- The turning half of a plain bearing that steadies the lower end of a pump shaft in coolant. The coolant carries fines and is its only lubricant.
- Datum: the top of the lowest impeller's plate, on which the part stands.
- Shaft: 12 mm, stainless steel, 3,500 rpm.
- Fixed bush: silicon carbide, 16 mm bore, from 3.9 to 8.9 mm above the datum, with 0.3 mm chamfers in the bore. At assembly it is pushed over this part from below, out of sight.
- Next impeller plate: 20 mm above the datum. A steel spacer, 12.2 mm inside and 15 mm outside, fills whatever height is left.
- Loads: about 5 N sideways; 4 kN axial clamping from the shaft nut.
- With the motor removed, the shaft may sink 3 mm and must stay guided.
- 5 to 60 °C; 8,000 a year.

Fines pass through this bearing all the time, so the sleeve must be as hard as they are. I chose tungsten carbide, pressed and sintered, with the bore ground first and the outside ground from it.

The outside is 15.92 mm, which leaves 0.04 mm all round in the 16 mm bush. The side load is small: 5 / (15.92 × 4.4) = 0.07 MPa.

The bore is 12.02 mm, a close sliding fit. Steel grows more than carbide, by 12 × 10⁻⁶ × 12 × 40 = 0.006 mm between 20 and 60 °C. The 0.02 mm play takes that up, so the shaft never stretches the brittle ring. The end clamping holds it instead, at 4,000 / 59.8 = 67 MPa under the spacer.

At 11 mm long it stands 2.1 mm above the bush. When the shaft sinks 3 mm, 3.5 mm of the bush's straight bore is still filled. Both outer edges have 0.3 mm chamfers, so the bush finds its way on and the sleeve fits either way up.

The model, in OpenSCAD:

```openscad
// Journal sleeve.

$fn = 96;

JOURNAL = [12.02, 15.92, 11];  // bore, outside, length
BUSH_CHAMFER = 0.3;

module sleeve(bore, outside, length, chamfer) {
    rotate_extrude()
        polygon([
            [bore / 2, 0],
            [outside / 2 - chamfer, 0],
            [outside / 2, chamfer],
            [outside / 2, length - chamfer],
            [outside / 2 - chamfer, length],
            [bore / 2, length]
        ]);
}

sleeve(JOURNAL[0], JOURNAL[1], JOURNAL[2], BUSH_CHAMFER);
```
